- Holds the spring that keeps a gripper closed when its air fails.
- Datum: the gripping cylinder's rear face and rod axis; distances rearward.
- Cylinder: 24 mm recess for centring; M3 threads, 6 mm deep, at (−10, 11) and (10, −11).
- Spring: 21 mm outside, 17.2 mm inside, 26 mm long when fitted and 21 mm with the jaws open; 92 to 108 N. It pushes forward on this part.
- Behind the spring, a seat with a 21 mm flange, 1.5 mm thick, needs 1 mm free. If the spring is turned round, the seat's 16.5 mm step must pass out at the front.
- A flat lid closes the rear with M3 screws at (10, 11) and (−10, −11). It also holds the spring in: 89 N when the seat is loose from the rod, and up to 108 N when the spring is turned round.
- The machine's bracket lies 15.5 mm below the axis.
- 400 units a year, indoors.

The length adds up from the spring: 1.5 mm of floor, 26 mm of spring, 1.5 mm of flange and 1 mm free make 30 mm. A 23.9 mm pilot reaches 1.5 mm into the cylinder and doubles the floor to 3 mm where the spring presses.

The spring room is 22 mm across. The floor's 17 mm hole lets the seat pass when the spring is reversed and still leaves a 2.5 mm ledge for the coils.

The fixing screws sit in 19 mm deep counterbores, so plain M3 × 16 screws reach the cylinder. Between counterbore and spring room 0.9 mm of wall remains, which carries no load. The underside is 15 mm below the axis and clears the bracket by 0.5 mm.

The lid's two M3 threads are 7.5 mm deep and share the spring's 108 N, a light load for them. The lid must go on and come off under a press, or the spring throws it.

It is milled from a 6061 block and hard anodised.

The part in CadQuery (millimetres):

```python
"""Spring housing.

Z runs forward along the rod axis, and the cylinder's rear face lies at Z = -69. Y is up; X points right as seen from the front.
"""

import math
import cadquery as cq

SIDES = (1, -1)
PITCH = {3: 0.5}  # ISO coarse
CLEAR = {3: 3.4}  # ISO 273
COUNTERBORE = {3: 6}
DRILL_POINT = 140
LEAD = 0.3  # lead-in chamfer of seats and spigots


def point_length(d, tip=DRILL_POINT):
    return d / 2 / math.tan(math.radians(tip / 2))


TIE_X, TIE_Y = 10, 11
CYLINDER_SCREWS = [(s * TIE_X, s * TIE_Y) for s in SIDES]
SPRING_SCREWS = [(-s * TIE_X, s * TIE_Y) for s in SIDES]
CYLINDER_BACK = -69
BLOCK_CHAMFER = 0.5
DISC_ROOM = 24
CASE_HALF, CASE_TOP, CASE_BOTTOM, CASE_BACK = 21, 19, -15, -99
CASE_FLOOR, CASE_PILOT, CASE_PILOT_D, CASE_SCREW_SEAT = -70.5, 1.5, DISC_ROOM - 0.1, -80
SPRING_D = 21
CASE_ROD_HOLE_D = 17
LID_THREAD_D, LID_THREAD_DEPTH = 3, 7.5


def cylinders(d, z0, z1, at=((0, 0),)):
    return cq.Workplane("XY", origin=(0, 0, z0)).pushPoints(at).circle(d / 2).extrude(z1 - z0)


def tapped_hole(d, depth):
    """A blind tapped hole with its core drilled deeper, mouth at the origin, running along +Z."""
    core = d - PITCH[d]
    core_depth = depth + 1.6 * PITCH[d]
    return (
        cq.Workplane("XZ")
        .polyline([
            (0, 0),
            (d / 2, 0),
            (d / 2, depth),
            (core / 2, depth),
            (core / 2, core_depth),
            (0, core_depth + point_length(core)),
        ])
        .close()
        .revolve(360, (0, 0, 0), (0, 1, 0))
    )


part = (
    cq.Workplane("XY", origin=(0, (CASE_TOP + CASE_BOTTOM) / 2, CASE_BACK))
    .rect(2 * CASE_HALF, CASE_TOP - CASE_BOTTOM)
    .extrude(CYLINDER_BACK - CASE_BACK)
    .edges("|Z")
    .chamfer(BLOCK_CHAMFER)
)

# pilot
part = (
    part.union(cylinders(CASE_PILOT_D, CYLINDER_BACK, CYLINDER_BACK + CASE_PILOT))
    .faces(">Z")
    .edges()
    .chamfer(LEAD)
)

# spring room
part = (
    part.cut(cylinders(SPRING_D + 1, CASE_BACK, CASE_FLOOR))
    .faces("<Z")
    .edges("%CIRCLE")
    .chamfer(LEAD)
)

# seat passage, counterbores and screw holes
part = (
    part.cut(cylinders(CASE_ROD_HOLE_D, CASE_BACK, CYLINDER_BACK + CASE_PILOT))
    .cut(cylinders(COUNTERBORE[3], CASE_BACK, CASE_SCREW_SEAT, SPRING_SCREWS))
    .cut(cylinders(CLEAR[3], CASE_SCREW_SEAT, CYLINDER_BACK, SPRING_SCREWS))
)

# end cover threads
for x, y in CYLINDER_SCREWS:
    part = part.cut(tapped_hole(LID_THREAD_D, LID_THREAD_DEPTH).translate((x, y, CASE_BACK)))

result = part
```
